The shaft takes a servo's torque from the last gear wheel to the horn. Heights are from the lower bearing's lower face.

- Bearings: 6 mm bore, 3 mm wide, at 0 and 16.45. The lower is already in its housing.
- Wheel: 4 mm thick, from 6.6. Its socket is a hexagon of 7.1 mm with two opposite flats at 6.5 mm.
- Wheel and upper bearing go on from above.
- Two other gear wheels pass beside the shaft: one comes to 3.69 mm from its axis, between 3.2 and 4.7, the other to 3.41 mm, between 10.9 and 13.7.
- Horn: standard 25-tooth, 5.9 mm spline, from 21.0 to 24.4, held by an M3 screw in the end.
- Sensor coupler, from below: 4.5 mm across up to 1.7, then a tab 2.8 × 1.4 mm up to 3.3, with crush ribs that make it 1.59 mm thick. The tab's length must point at the two closer flats.
- Loads: 1.96 N m; 261 N across the wheel, and 356 N more at the end stops; 39 N across the horn.
- 50,000 a year.

Wheel, upper bearing and horn come from above, so the diameters fall in that direction: an 8.6 mm flange under the wheel, the hexagon, a 6.4 mm shoulder, the journal and the 5.9 mm spline. The shoulder just passes the wheel's closer flats, and clears the gear wheel beside it by 0.2 mm.

The weakest section is the 5.3 mm neck below the spline, hollowed by the M3 thread. There 1,960 N mm × 2.65 / 69.5 mm⁴ gives 75 MPa in shear, which brass C360 carries. It turns, taps and hobs quickly. The neck lies below the spline's 5.4 mm root, but is only 1.25 mm long. A hob of up to 8 mm across can run out there; one of 24 mm would cut 1.1 mm into the upper journal, so the drawing must call for the small hob.

Journals are 6.004 mm for a light press. The hexagon is 0.03 mm over the wheel's socket, and its two closer flats fix the angle between wheel and coupler slot.

A 4.8 mm bore in the foot takes the coupler's body, and a 3 × 1.5 mm slot its tab. The coupler thus lies inside the lower journal and adds almost no height. The thread is 6 mm deep.

The model, in build123d:

```python
"""Output shaft.

z = 0 is the shaft's lower end, 0.3 below the lower bearing's lower face.
Names that end in _Z are heights in the whole servo, where that face lies at 27.
"""

import math
from collections import namedtuple
from build123d import *

SHELL_Z = 16
SHELL_H = 17
M3 = 3
M3_CORE = 2.5
DECK_REBATE_H = 5
LEAD_IN = 0.3
BACKLASH = 0.01  # off each tooth
Gear = namedtuple("Gear", "module teeth shift width backlash", defaults=[BACKLASH])
FIRST_PINION = Gear(0.3, 11, 0.4, 3.2)
OUTPUT_WHEEL = Gear(0.5, 32, -0.1, 4)
FLOAT = 0.1
BUSH_PROUD = 0.2
LOWER_BUSH_H = 2.1
DECK_Z, DECK_T = SHELL_Z + SHELL_H - DECK_REBATE_H, 2
LOWER_BUSH_Z = DECK_Z + DECK_T + BUSH_PROUD - LOWER_BUSH_H
FIRST_Z = LOWER_BUSH_Z + LOWER_BUSH_H + FLOAT
THIRD_PINION_Z = FIRST_Z + FIRST_PINION.width + FLOAT
Bearing = namedtuple("Bearing", "bore outside width ring")
UPPER_BEARING = Bearing(6, 10, 3, 0.55)  # MR106ZZ, static rating 218 N: 113 N from the teeth at stall, and up to 57 N from the payload
LOWER_BEARING = Bearing(6, 12, 3, 0.65)  # MR126, static rating 295 N: 148 N and 18 N
LOWER_BEARING_Z, UPPER_BEARING_Z = DECK_Z + DECK_T - LOWER_BEARING.width, 43.45
JOURNAL_PRESS = 0.004
JOURNAL_D = UPPER_BEARING.bore + JOURNAL_PRESS
OUTPUT_Z, SHAFT_Z = THIRD_PINION_Z, LOWER_BEARING_Z - LEAD_IN
HEX_FLATS = 7.1
HEX_KEY_FLATS = 6.5
HEX_PRESS = 0.03
FLANGE_D, FLANGE_H = 8.6, 1.5  # of the shaft, under the wheel
LOWER_SHOULDER_D, UPPER_SHOULDER_D, NECK_D = 6.8, 6.4, 5.3
SHAFT_TAP_H, SHAFT_DRILL_H = 6, 8
FOOT_BORE, FOOT_BORE_H = 4.8, 2.2  # the coupler lies inside the lower journal
SLOT_L = 3
SLOT_W = 1.5
SLOT_H = 1.6
SPLINE_TEETH, SPLINE_D, SPLINE_ROOT, SPLINE_GROOVE_R = 25, 5.9, 5.4, 0.35  # standard 25T servo spline
SPLINE_L = 3.4
SPLINE_TOP_Z = 51.4
SPLINE_LEAD = 0.3
BASE = (Align.CENTER, Align.CENTER, Align.MIN)
AXIS = [(0, 0)]


def polar(r, degrees):
    return r * math.cos(math.radians(degrees)), r * math.sin(math.radians(degrees))


def up(z):
    return Plane.XY.offset(z)


def bosses(places, z0, z1, d, angle=0, mode=Mode.ADD):
    """Round bosses, d across at z0 and drafted toward z1."""
    height = abs(z1 - z0)
    with Locations(*[Plane((x, y, z0), x_dir=(1, 0, 0), z_dir=(0, 0, z1 - z0)) for x, y in places]):
        if angle:
            Cone(d / 2, d / 2 - height * math.tan(math.radians(angle)), height, align=BASE, mode=mode)
        else:
            Cylinder(d / 2, height, align=BASE, mode=mode)


def holes(places, z0, z1, d, angle=0):
    bosses(places, z0, z1, d, angle, Mode.SUBTRACT)


def section(points):
    """The half section of a round piece, from (diameter, z) points."""
    with BuildSketch(Plane.XZ) as sketch:
        with BuildLine():
            Polyline(*[(d / 2, z) for d, z in points], close=True)
        make_face()
    return sketch.sketch


def drill_point(d):
    """Length of a 140 degree drill's cone."""
    return d / 2 / math.tan(math.radians(70))


def keyed_hexagon(press=0, turn=0):
    """Corners of the output wheel's seat, anticlockwise; the two closer flats face along x."""
    x, point = (HEX_KEY_FLATS + press) / 2, (HEX_FLATS + press) / math.sqrt(3)
    y = point - x / math.sqrt(3)
    corners = [(x, -y), (x, y), (0, point), (-x, y), (-x, -y), (0, -point)]
    return [polar(math.hypot(u, v), math.degrees(math.atan2(v, u)) + turn) for u, v in corners]


HEX_SEAT = keyed_hexagon(HEX_PRESS)
SHAFT_H, SHOULDER_H, HEX_H = SPLINE_TOP_Z - SHAFT_Z, UPPER_BEARING_Z - SHAFT_Z, OUTPUT_Z - SHAFT_Z
FOOT_H, HEX_TOP_H = LEAD_IN + LOWER_BEARING.width, HEX_H + OUTPUT_WHEEL.width
NECK_H, SPLINE_H = SHOULDER_H + UPPER_BEARING.width + LEAD_IN, SHAFT_H - SPLINE_L
SHAFT_FOOT = [(JOURNAL_D - LEAD_IN, 0), (JOURNAL_D, LEAD_IN), (JOURNAL_D, FOOT_H), (LOWER_SHOULDER_D, FOOT_H), (LOWER_SHOULDER_D, HEX_H - FLANGE_H), (FLANGE_D, HEX_H - FLANGE_H)]
SHAFT_SPLINE = [(SPLINE_D - 2 * SPLINE_LEAD, SHAFT_H), (SPLINE_D, SHAFT_H - SPLINE_LEAD), (SPLINE_D, SPLINE_H)]
SHAFT_JOURNAL = [(JOURNAL_D - LEAD_IN, NECK_H), (JOURNAL_D, NECK_H - LEAD_IN), (JOURNAL_D, SHOULDER_H), (UPPER_SHOULDER_D, SHOULDER_H),
                 (UPPER_SHOULDER_D, HEX_TOP_H), (HEX_FLATS, HEX_TOP_H), (FLANGE_D, HEX_TOP_H - 0.5)]

tip = SHAFT_H - SHAFT_DRILL_H
inside = [(0, tip), (M3_CORE, tip + drill_point(M3_CORE)), (M3_CORE, SHAFT_H - SHAFT_TAP_H), (M3, SHAFT_H - SHAFT_TAP_H), (M3, SHAFT_H)]
with BuildPart() as shaft:
    revolve(section([*inside, *SHAFT_SPLINE, (NECK_D, SPLINE_H), (NECK_D, NECK_H), *SHAFT_JOURNAL, *reversed(SHAFT_FOOT), (0, 0)]))
    with BuildSketch(up(SPLINE_H)):
        with PolarLocations(SPLINE_ROOT / 2 + SPLINE_GROOVE_R, SPLINE_TEETH):
            Circle(SPLINE_GROOVE_R)
    extrude(amount=SPLINE_L, mode=Mode.SUBTRACT)
    # Seat of the wheel
    with BuildSketch(up(HEX_H)):
        Circle(FLANGE_D)
        Polygon(*HEX_SEAT, align=None, mode=Mode.SUBTRACT)
    extrude(amount=OUTPUT_WHEEL.width, mode=Mode.SUBTRACT)
    # Room for the coupler, and the slot for its tab
    holes(AXIS, 0, FOOT_BORE_H, FOOT_BORE)
    with BuildSketch(up(FOOT_BORE_H)):
        SlotOverall(SLOT_L, SLOT_W)
    extrude(amount=SLOT_H, mode=Mode.SUBTRACT)

result = shaft.part
```
